Beside a glove box, one panel forms the front and top of the housing round its airlock, 204 mm wide between the chamber's wall and an end panel; 150 a year. With x from the airlock door's middle (the wall is at −105) and s up a front that leans back 14°, it runs from s 22 to a top corner at s 540, then level for 449 mm to the rear wall. It frames the airlock behind it inside a sponge seal, 8 mm wide, centred on x ±81, s 80 and 288; it holds a 30 mm electromagnet (180 N) at x 0 and two 10 mm catch magnets at x ±36, all at s 311, the door's hinge bar by M4 screws at x ±81, s 47, and a screen with a 170 x 108 mm body. Hoses and two wiring looms come down through the top, the hoses at x −18, 180 mm ahead of the rear wall, and the looms at x −40, 235 mm ahead of it.

Front and top in one bent sheet save a cemented seam along the most visible edge. I take 6 mm acrylic, laser-cut flat, bent hot and then annealed so that the cement does not craze it. The inside radius is 14 mm, over twice the thickness.

The airlock's mouth is 150 x 196 mm. Its edges lie 2 mm inside the sponge, so the seal has solid sheet under its whole width.

The electromagnet sits in a 30.4 mm hole and the catches in 10.4 mm ones, which leaves room for potting. The 180 N shears 30.4π x 6 = 573 mm² of sheet edge, or 0.3 MPa.

The screen's opening, 171 x 109 mm, is centred at s 459. It ends 11 mm below the start of the bend, clear of the heated strip. The two 4.5 mm hinge-bar holes are drilled in a jig, since they place the door. Two 44 mm holes in the top pass hoses and looms.

The part in build123d (millimetres):

```python
"""Console, drawn with its front lying flat: x as in the brief, y is s, and z points out of the front, whose outer face is at z 0."""

from collections import namedtuple
from math import cos, radians, sin, tan
from build123d import *

THIN = 6
SLOPE, BROW = 14, 20  # lean of the front, and its radius into the top
BASE = 8
TOP = 532
HALF, LEFT, RIGHT = 315, -395, 525
REAR = 580
CONSOLE_X, CONSOLE_FOOT = (HALF + RIGHT) / 2, 28
CLEAR = {3: 3.4, 4: 4.5}
DOOR_R = 5
LOCK_MOUTH = ((-75, 75), (86, 282))
HINGE_BAR_SCREWS = [(-81, 47), (81, 47)]
MAGNET_HOLE = 30.4
OUTER_MAGNET_S = 311
CATCH, CATCH_X = (10, 5), (-36, 36)  # two magnets keep the outer door on its seal with 40 N
PURGE_IN = (402, 203)
SCREEN_S = 459
SCREEN_BODY = (170, 108)
WIRE_HOLE, HOSE_HOLE = (380, 345), (PURGE_IN[0], 400)
SIN, COS, TAN = (f(radians(SLOPE)) for f in (sin, cos, tan))
CUT = Mode.SUBTRACT


def sloped(y, z):
    return Plane((0, y, z), (1, 0, 0), (0, -COS, SIN)).location


def front_y(z, n=0):
    return (z - BASE) * TAN - n / COS


def about(middle, size):
    return middle - size / 2, middle + size / 2


def mid(span):
    return sum(span) / 2


FRONT = sloped(0, BASE)
CONSOLE = FRONT * Pos(CONSOLE_X, 0)
Bend = namedtuple("Bend", "width start corner flange t r angle")
BROW_S, BROW_Y = (TOP - BASE) / COS, front_y(TOP)
LEFT_BEND = Bend((LEFT, -HALF), THIN * TAN, BROW_S, REAR - BROW_Y, THIN, BROW, 90 - SLOPE)
CONSOLE_BEND = LEFT_BEND._replace(width=(HALF - CONSOLE_X, RIGHT - THIN - CONSOLE_X), start=(CONSOLE_FOOT - BASE) / COS + THIN * TAN)


def rect(u, v, r=0, mode=Mode.ADD):
    with Locations((mid(u), mid(v))):
        RectangleRounded(u[1] - u[0], v[1] - v[0], r, mode=mode) if r else Rectangle(u[1] - u[0], v[1] - v[0], mode=mode)


def slab(u, v, w, r=0, mode=Mode.ADD):
    with BuildSketch(Plane.XY.offset(w[0]), mode=Mode.PRIVATE) as s:
        rect(u, v, r)
    extrude(s.sketch, w[1] - w[0], mode=mode)


def rounds(d, w, points=((0, 0),), mode=Mode.ADD):
    with Locations(*[(x, y, mid(w)) for x, y in points]):
        Cylinder(d / 2, w[1] - w[0], mode=mode)


def bore(d, start, way, length, mode=CUT):
    with Locations(Plane(start, z_dir=way)):
        Cylinder(d / 2, length, align=(Align.CENTER, Align.CENTER, Align.MIN), mode=mode)


def bent(b):
    c, s = cos(radians(b.angle)), sin(radians(b.angle))
    outer, inner, tip = (b.corner, 0), (b.corner - b.t * tan(radians(b.angle / 2)), -b.t), (b.corner + b.flange * c, -b.flange * s)
    with BuildPart(mode=Mode.PRIVATE) as p:
        with BuildSketch(Plane.YZ.offset(b.width[0])) as k:
            Polygon((b.start, 0), (b.start, -b.t), inner, (tip[0] - b.t * s, tip[1] - b.t * c), tip, outer, align=None)
            for corner, r in ((outer, b.r), (inner, b.r - b.t)):
                fillet(k.vertices().sort_by_distance((*corner, 0))[0], r)
        extrude(amount=b.width[1] - b.width[0])
    return p.part


with BuildPart() as p:
    add(bent(CONSOLE_BEND))
    slab(*LOCK_MOUTH, (-THIN, 0), DOOR_R, CUT)
    slab(about(0, SCREEN_BODY[0] + 1), about(SCREEN_S, SCREEN_BODY[1] + 1), (-THIN, 0), 1, CUT)
    rounds(MAGNET_HOLE, (-THIN, 0), [(0, OUTER_MAGNET_S)], CUT)
    rounds(CATCH[0] + 0.4, (-THIN, 0), [(x, OUTER_MAGNET_S) for x in CATCH_X], CUT)
    rounds(CLEAR[4], (-THIN, 0), HINGE_BAR_SCREWS, CUT)
    for at in (WIRE_HOLE, HOSE_HOLE):
        bore(44, (CONSOLE.inverse() * Pos(*at, TOP + 1)).position, (0, -COS, -SIN), THIN + 2)

result = p.part
```
